The underside of each rotor motor's housing on our quadcopter needs a cover. It carries no lift. Datum: the rotor's axis where it crosses the arm's.

Two M3 posts, 5.5 mm across flats, end 25.5 mm below the datum, 20 mm either side along the arm. The upper cover meets ours at datum height and is 104 mm across. Its three screw bosses lie on a 47.2 mm radius, one pointing outboard. They take 2.9 mm tapping screws, up through our part, which alone carries the upper cover's 40 g or so. The arm's neck, 41.75 across, enters inboard, with a 44.2 flange starting 64 mm out.

Between the posts hangs a speed controller, 62 mm across the arm by 26 along it. Its cooling fins end 28.5 mm down and need outside air. Leads reach it from inboard, as low as 22 mm down and 11 mm to each side. Their guide, 25 mm across, runs from 50 to 25 mm inboard and ends 20 mm down; the clamp under its last 8 mm ends 24 mm down, and the clamp's screw head 25.7.

The motor shakes at 42 Hz in hover and 61 at most, with blade pulses at twice that. Rain gets in. Annual need: 480.

At 480 a year a mould is sensible, and PA6-GF30 is stiff for a thin cover. The bowl is 104 across, 30 deep and 1.6 thick. Its sides narrow downward, so it leaves the mould freely, and a flared half-neck meets the arm.

The danger is rocking on two posts close to the centre. A pair of ribs across the floor, 1.2 x 9, ties each post's boss to the flanks. Two ribs have 2 x 1.2 x 9³ / 12 = 146 mm⁴; the bare floor between them has 2.7. The inboard pair is notched 3.5 deep for the leads, which leaves it only 2 x 1.2 x 5.5³ / 12 = 33 mm⁴ at the post, where it bends most. A tap test with the upper cover on should confirm that the frequency lies above the fastest blade pulses, 122 Hz.

A 28 x 64 window opens the fins to the outside air, with 1 mm all round. Two slots vent the bowl, and four 3 mm holes drain the channels between the ribs. Screw heads sink into wells from below, with 2 mm of seat at the posts and 4 mm at the upper cover.

CAD program (build123d, mm):

```python
"""Pod."""

import math
from functools import cache
from build123d import *

CLEAR = {3: 3.4, 4: 4.5}
NECK_X = 66  # from the rotor axis to the tube's end
MOUNT_LAND_Z = -15.5
MOUNT_FLANGE = (44.2, 2)
POD_WALL = 1.6
POD_R = 52
POD_FLANK = ((POD_R, 0), (51, 15), (48.5, 30), 11)  # three points of the side, and the corner's radius
NECK_FLARE = ((MOUNT_FLANGE[1] - NECK_X, 22.7), (-54, 23.9), (-42, 28))
POD_SCREW_X, POD_SEAT_T, WELL = 20, 2, (3, 3.3)  # the seat between a post and its screw's head, and the radii of a screw's well
WELL_OPEN_Z = -12  # below this the cap screws' wells are open to the outside, and leave no feather edge in the flank
POD_POST = (3, 5.5, 8, 8, 6)  # two posts clamp the speed controller's ears to the mount, and carry the pod: thread, flats, length, stud, socket
CAP_SCREW_R = 47.2
CAP_SCREW_SEAT = 4
VENT_X, VENT, FIN_WINDOW_PLAY = 31, (5, 30), 1  # the speed controller's fins stand in a window of the pod's floor
POD_RIB, POD_RIB_PITCH, RIB_DRAFT, RIB_ROOT_R = (1.2, 9), 8, 0.5, 0.4  # root and height; a pair of ribs carries each post's boss to the flank, so that the pod can't rock
RIB_NOTCH = (25, 3.5)  # width and depth, where the leads cross the ribs
POD_DRAIN = (20, 3)  # place and size, between each pair of ribs on both sides of the boss
ESC, ESC_EAR = (62, 26, 13), (8, 2)  # the speed controller lies across the arm, under the motor mount, on thermal paste
LOW = (Align.CENTER, Align.CENTER, Align.MIN)
HIGH = (Align.CENTER, Align.CENTER, Align.MAX)
SIDES = (-1, 1)


def circle_points(radius, count, start=45):
    return [(radius * math.cos(a), radius * math.sin(a)) for a in (math.radians(start + 360 * k / count) for k in range(count))]


POD_SCREWS = [(s * POD_SCREW_X, 0) for s in SIDES]


@cache
def pod_skin(flank, side, inset=0):
    *arc, corner = flank
    points = [(r - inset, side * (z - inset * (z == arc[-1][1]))) for r, z in arc]
    with BuildPart() as skin:
        with BuildSketch(Plane.XZ) as profile:
            with BuildLine():
                ThreePointArc(*points)
                Polyline(points[-1], (0, points[-1][1]), (0, 0), points[0])
            make_face()
            fillet(profile.vertices().sort_by_distance((*points[-1], 0))[0], corner - inset)
        revolve(axis=Axis.Z)
    return skin.part


@cache
def neck_flare(side, inset=0):
    arc = [(x, r - inset) for x, r in NECK_FLARE]
    if inset:
        arc[-1] = (arc[-1][0] + inset, arc[-1][1] + inset / 2)
    with BuildPart() as flare:
        with BuildSketch():
            with BuildLine():
                ThreePointArc(*arc)
                Polyline(arc[-1], (arc[-1][0], 0), (arc[0][0], 0), arc[0])
            make_face()
        revolve(axis=Axis.X, revolution_arc=180 * side)
    return flare.part


@cache
def pod_body(flank, side, inset=0):
    """The pod (side -1) or its cap (side 1), solid; with an inset, the room in it."""
    with BuildPart() as body:
        add([pod_skin(flank, side, inset), neck_flare(side, inset)])
    return body.part


CAP_SCREWS = circle_points(CAP_SCREW_R, 3, 0)
POD_DEPTH = POD_FLANK[2][1]
POD_SEAT_Z = MOUNT_LAND_Z - ESC_EAR[1] - POD_POST[2]
POD_SCREW_Z = POD_SEAT_Z - POD_SEAT_T
WELLS = [(x, y, -CAP_SCREW_SEAT, 0) for x, y in CAP_SCREWS] + [(x, y, POD_SCREW_Z, POD_SEAT_Z) for x, y in POD_SCREWS]  # place, the screw's seat, the boss's top


@cache
def pod_openings():
    """Vents, drains, the fins' window and the screws' wells, all open from below."""
    with BuildPart() as cutters:
        with BuildSketch(Plane.XY.offset(-POD_DEPTH - 1)):
            RectangleRounded(ESC[1] + 2 * FIN_WINDOW_PLAY, ESC[0] + 2 * FIN_WINDOW_PLAY, 2 + FIN_WINDOW_PLAY)
            with Locations(*[(s * VENT_X, 0) for s in SIDES]):
                SlotOverall(VENT[1], VENT[0], rotation=90)
            with GridLocations(2 * POD_SCREW_X, 2 * POD_DRAIN[0], 2, 2):
                Circle(POD_DRAIN[1] / 2)
        extrude(amount=POD_WALL + 1)
        with BuildSketch(Plane.XY.offset(WELL_OPEN_Z)):
            with PolarLocations(POD_R, len(CAP_SCREWS)):
                SlotCenterToCenter(2 * (POD_R - CAP_SCREW_R), 2 * WELL[1])
        extrude(amount=-POD_DEPTH, taper=-1)
        for x, y, seat, top in WELLS:
            with Locations((x, y, seat)):
                Cone(WELL[1], WELL[0], POD_DEPTH + seat + 1, align=HIGH)
                Cylinder(CLEAR[3] / 2 - 0.1, top - seat, align=LOW)
    return cutters.part


def pod_ribs():
    """Across the floor, on both sides of each post."""
    floor = POD_WALL - POD_DEPTH
    with BuildPart() as ribs:
        with BuildSketch(Plane.XY.offset(floor)):
            with Locations(*POD_SCREWS):
                with GridLocations(POD_RIB_PITCH, 0, 2, 1):
                    Rectangle(POD_RIB[0], 2 * POD_R)
        extrude(amount=POD_RIB[1], taper=RIB_DRAFT)
        with BuildSketch(Plane.YZ):
            with Locations((0, floor + POD_RIB[1])):
                Trapezoid(RIB_NOTCH[0] + 2 * RIB_NOTCH[1], RIB_NOTCH[1], 45, rotation=180, align=(Align.CENTER, Align.MIN))
        extrude(amount=-POD_R, mode=Mode.SUBTRACT)
        add(pod_skin(POD_FLANK, -1, POD_WALL / 2), mode=Mode.INTERSECT)
    return ribs.part


@cache
def make_pod():
    with BuildPart() as bosses:
        for x, y, _, top in WELLS:
            with Locations((x, y, top)):
                Cone(WELL[1] + POD_WALL, WELL[0] + POD_WALL, POD_DEPTH + top, align=HIGH)
        add(pod_skin(POD_FLANK, -1, POD_WALL / 2), mode=Mode.INTERSECT)
    with BuildPart() as pod:
        add(pod_body(POD_FLANK, -1))
        add(pod_body(POD_FLANK, -1, POD_WALL), mode=Mode.SUBTRACT)
        add(pod_ribs())
        fillet(pod.edges(Select.NEW), RIB_ROOT_R)
        add(bosses.part)
        add(pod_openings(), mode=Mode.SUBTRACT)
    return pod.part


result = make_pod()
```
